Please design one of the two crossed levers of a pair of hand pliers that press tools through cloth. Datum: pivot axis, jaws closed and up, x positive toward this lever's handle.

- The other lever, 16 mm wide, passes between this one's sides with 0.1 mm each side and swings 40°.
- Pivot pin: 4.9 mm, stepping to 3.9 mm at the rear side; 0.1 mm clearance on both.
- Tool holder: 6.8 mm hole at x −6.6, z 33.5, facing +x, under a 10 mm collar that needs full support. Fingers must reach it from behind.
- Grip sleeve: starts at x 24.5, z −51.5 (back of handle), leaning 3° outward. It takes 96 mm of handle, 16 mm wide and 12 mm deep at the mouth, narrowing 0.6° a side, with 0.3 mm catches 60 and 75 mm in.

Loads: 250 N at z −152, 1,140 N at the tool. Damp hands. 100,000 a year.

The lever needs a wide jaw face, two sides at the pivot and a hollow back to the jaw. A channel folded from 1.5 mm C45 sheet gives all three from one blank, and the volume carries the press tools.

The closed side forms the jaw face and then the round back of the handle. A window between them lets the other lever through. The cheeks step out by 1.6 mm there, one sheet plus the play, so jaw and handle keep their 16 mm width. Outside corners of 3 mm leave a 10 mm flat for the collar.

At the sleeve mouth the moment is 250 N × 101 mm = 25 N·m, about 300 MPa. The steps in the neck see more, so the lever is hardened after forming, then nickel plated against damp hands. Holes are pierced after folding and the pivot holes reamed in line. Saw teeth on the rims catch the sleeve. The tightest inside bends equal the sheet thickness, so the strip must be soft when pressed.

The part in CadQuery (millimetres):

```python
"""Outer lever."""

from math import cos, radians, sin, tan
import cadquery as cq

FLANGE_D = 10
FLANGE_T = 1.4
TUBE_L = 5
BORE_D = 3
CONE_D, CONE_TIP_D, CONE_H = 6.4, 2, 4.4
CONE_SEAT = CONE_H * (CONE_D - BORE_D) / (CONE_D - CONE_TIP_D)
COLLAR_T = 1
JAW_HOLE_D = 6.8
SHEET, HALF = 1.5, 8  # thickness and half width of the channel
SIDE_PLAY = 0.1  # between the cheeks, each side
OUTER_HALF = HALF + SIDE_PLAY + SHEET
TOOL_Z, JAW_R = 33.5, HALF - FLANGE_D / 2  # the flat of the jaw carries the whole collar of the insert
NOSE_Z = TOOL_Z + HALF
FACE_X = -(COLLAR_T + FLANGE_T + (TUBE_L + CONE_SEAT) / 2)  # the jaw faces are parallel when the cone seats
CREST = [(FACE_X, NOSE_Z + 5), (FACE_X, 20), (9.5, 15), (18.8, -20)]  # closed side, from jaw to neck
THROAT_R, HUMP_R, BACK_R = 6, 8, 7
NECK = [(18.8, -23.5, 35, 5), (20.8, -31, 24, 6.5), (22.8, -38.5, 14, BACK_R), (24, -45.5, 7, BACK_R)]  # x, z, lean, corner radius
MOUTH_X, MOUTH_Z, HANDLE_LEAN, HANDLE_DEPTH = 24.5, -51.5, 3, 12  # where the handle enters the grip
HANDLE_L, TAPER, RIM_TAPER = 96, tan(radians(0.6)), tan(radians(1.3))  # the handle narrows inside the grip
TIP_L, TIP_RISE = 12, 2.3  # its rims rise toward the tip, which carries the end of the grip
BARBS, BARB_H, BARB_L = (60, 75), 0.3, 4  # saw teeth on the handle's rims, which catch in notches of the grip's bore
RIM = [(-13.2, NOSE_Z + 1), (-14, 35.5), (-16.2, 25), (-16.9, 14), (-14.7, 1.7), (-7.7, -11.5), (-0.2, -22.5), (7.4, -36)]
THROAT = [(-5.5, 24), (-4.6, 18), (-1.2, 13.8), (3.7, 10.4), (7.6, 3.2), (10.8, -5.5), (13.5, -12.5), (15.6, -17), (20, -22)]
FOLD_LEAN, WINDOW_HALF = 24, HALF - SHEET - 0.1  # the window between jaw face and back, seen the way the channel is folded
WINDOW = [(25, 2.5, 4), (20, WINDOW_HALF, 9), (-23.3, WINDOW_HALF, 6), (-27, 2.7, 6)]  # from the rivet, half width, corner radius
STEP_ANGLE, STEP_R = 45, SHEET  # steps in the outer cheeks: their run from X, and their inside radius
JAW_STEP, NECK_STEP, STEP_FOOT = 13.4, -21.5, 1  # their distances from the rivet, and the flat beside them
FORM_DEPTH, FORM_OPEN_SIDE = 23, [(2, -42), (-30, -5), (-30, CREST[0][1])]  # the forming tools reach past the rims
PIVOT_D = 5
TAIL_HOLE_D = 4


def across(x, z, lean):
    """A plane across the lever through a point of its back; its X points out of the back."""
    c, s = cos(radians(lean)), sin(radians(lean))
    return cq.Plane(origin=(x, 0, z), xDir=(c, 0, s), normal=(-s, 0, c))


HANDLE = across(MOUTH_X, MOUTH_Z, HANDLE_LEAN)
FOLD, STEPS = (cq.Plane(origin=(0, 0, 0), xDir=p.zDir, normal=p.xDir) for p in (across(0, 0, FOLD_LEAN), across(0, 0, STEP_ANGLE)))


def rounded_polygon(corners):
    """A closed wire through the corners (x, y, radius)."""
    face = cq.Face.makeFromWires(cq.Wire.makePolygon([cq.Vector(x, y) for x, y, _ in corners], close=True))
    for x, y, radius in corners:
        if radius:
            corner = min(face.Vertices(), key=lambda v: (v.Center() - cq.Vector(x, y)).Length)
            face = face.fillet2D(radius, [corner])
    return face.outerWire()


def prism(plane, wire, depth):
    """The profile extruded to both sides of its plane."""
    return cq.Workplane(plane).workplane(offset=-depth).placeSketch(cq.Sketch().face(wire)).extrude(2 * depth)


def channel_section(belly, back, half, corner, flare=0):
    wide = half + (back - belly) * flare
    return rounded_polygon([(back, -half, corner), (back, half, corner), (belly, wide, 0), (belly, -wide, 0)])


def handle_section(along, inset, belly):
    fall = inset + along * TAPER
    section = channel_section(belly, -fall, HALF - fall, BACK_R - fall, flare=1.5 * TAPER)
    return section.moved(cq.Location(HANDLE) * cq.Location(cq.Vector(0, 0, -along)))


def cheek_steps(inset):
    """The section of the joint where the outer cheeks stand out, seen along their steps."""
    half, rise, shift = HALF - inset, SHEET + SIDE_PLAY, inset * tan(radians(22.5))
    jaw, neck, hollow, proud = JAW_STEP - shift, NECK_STEP + shift, STEP_R + inset, STEP_R + SHEET - inset
    start, end = JAW_STEP + STEP_FOOT, NECK_STEP - STEP_FOOT
    cheek = [(start, half, 0), (jaw, half, hollow), (jaw - rise, half + rise, proud), (neck + rise, half + rise, proud),
             (neck, half, hollow), (end, half, 0)]
    return rounded_polygon(cheek + [(x, -y, r) for x, y, r in cheek[::-1]])


def lever_form(inset):
    """The solid that the channel's outside (inset 0) or inside (inset SHEET) wraps."""
    half = HALF - inset
    radii = [0, THROAT_R, HUMP_R, 0, 0, 0, 0]
    side = rounded_polygon([(x, z, r) for (x, z), r in zip(CREST + FORM_OPEN_SIDE, radii)])
    if inset:
        side = side.offset2D(-inset, "intersection")[0]

    # jaw and joint, with a round nose
    nose = cq.Workplane("YZ", origin=(-50, 0, NOSE_Z - inset - 75)).slot2D(150, 2 * half, 90).extrude(100)
    joint_plane = cq.Plane(origin=STEPS.xDir * (NECK_STEP - STEP_FOOT), normal=STEPS.xDir)
    form = (
        prism("XZ", side, half)
        .intersect(nose)
        .intersect(cq.Workplane(joint_plane).rect(200, 200).extrude(100))
    )
    form = (
        form.faces()
        .filter(lambda f: f.normalAt().x > 0.1 and f.normalAt().z > -0.1)
        .edges()
        .filter(lambda e: abs(e.Center().y) > 1 or e.Center().z > TOOL_Z)
        .fillet(JAW_R - inset)
    )

    # neck and handle, with a round back
    joint = form.faces("<(-1, 0, 1)").val().outerWire()
    neck = [
        channel_section(-FORM_DEPTH, -inset, half, r - inset).moved(cq.Location(across(x, z, lean)))
        for x, z, lean, r in NECK
    ]
    mouth, end = (handle_section(s, inset, -FORM_DEPTH) for s in (0, HANDLE_L + 5))
    form = form.union(cq.Workplane(obj=cq.Solid.makeLoft([joint, *neck, mouth])))
    form = form.union(cq.Workplane(obj=cq.Solid.makeLoft([mouth, end])))

    return form.union(prism(STEPS, cheek_steps(inset), 40).intersect(prism("XZ", side, 20)))


def on_handle(x, along):
    point = HANDLE.toWorldCoords((x, 0, -along))
    return point.x, point.z


def handle_rim():
    """(along, x) of the handle's rim, with its barbs and its rising tip."""
    barbs = [corner for s in BARBS for corner in ((s - BARB_H, 0), (s, BARB_H), (s + BARB_L, 0))]
    return [(s, s * RIM_TAPER - HANDLE_DEPTH - proud) for s, proud in ((0, 0), *barbs, (HANDLE_L - TIP_L, 0), (HANDLE_L, -TIP_RISE))]


def lever_outline():
    """The lever seen along the rivet: the rim of its open side, and the throat, where the window leaves only the cheeks."""
    rim = [on_handle(x, s) for s, x in handle_rim()]

    def spline(points):
        return cq.Edge.makeSpline([cq.Vector(*p) for p in points])

    def lines(points):
        return cq.Wire.makePolygon([cq.Vector(*p) for p in points]).Edges()

    return cq.Wire.assembleEdges([
        spline([*RIM, rim[0]]),
        *lines([*rim, on_handle(5, HANDLE_L), (30, THROAT[-1][1]), THROAT[-1]]),
        spline(THROAT),
        *lines([THROAT[0], (THROAT[0][0], RIM[0][1]), RIM[0]]),
    ])


def window():
    """The slot in the closed side: oval toward the jaw, round toward the handle."""
    return rounded_polygon(WINDOW + [(along, -half, r) for along, half, r in WINDOW[::-1]])


part = (
    lever_form(0)
    .cut(lever_form(SHEET))
    .intersect(prism("XZ", lever_outline(), 20))
    .cut(prism(FOLD, window(), 20))
    .cut(cq.Workplane("YZ", origin=(FACE_X, 0, TOOL_Z)).circle(JAW_HOLE_D / 2).extrude(-10))
)
for side, d in ((1, PIVOT_D), (-1, TAIL_HOLE_D)):
    part = part.cut(cq.Workplane("XZ").circle(d / 2).extrude(side * OUTER_HALF))

result = part
```
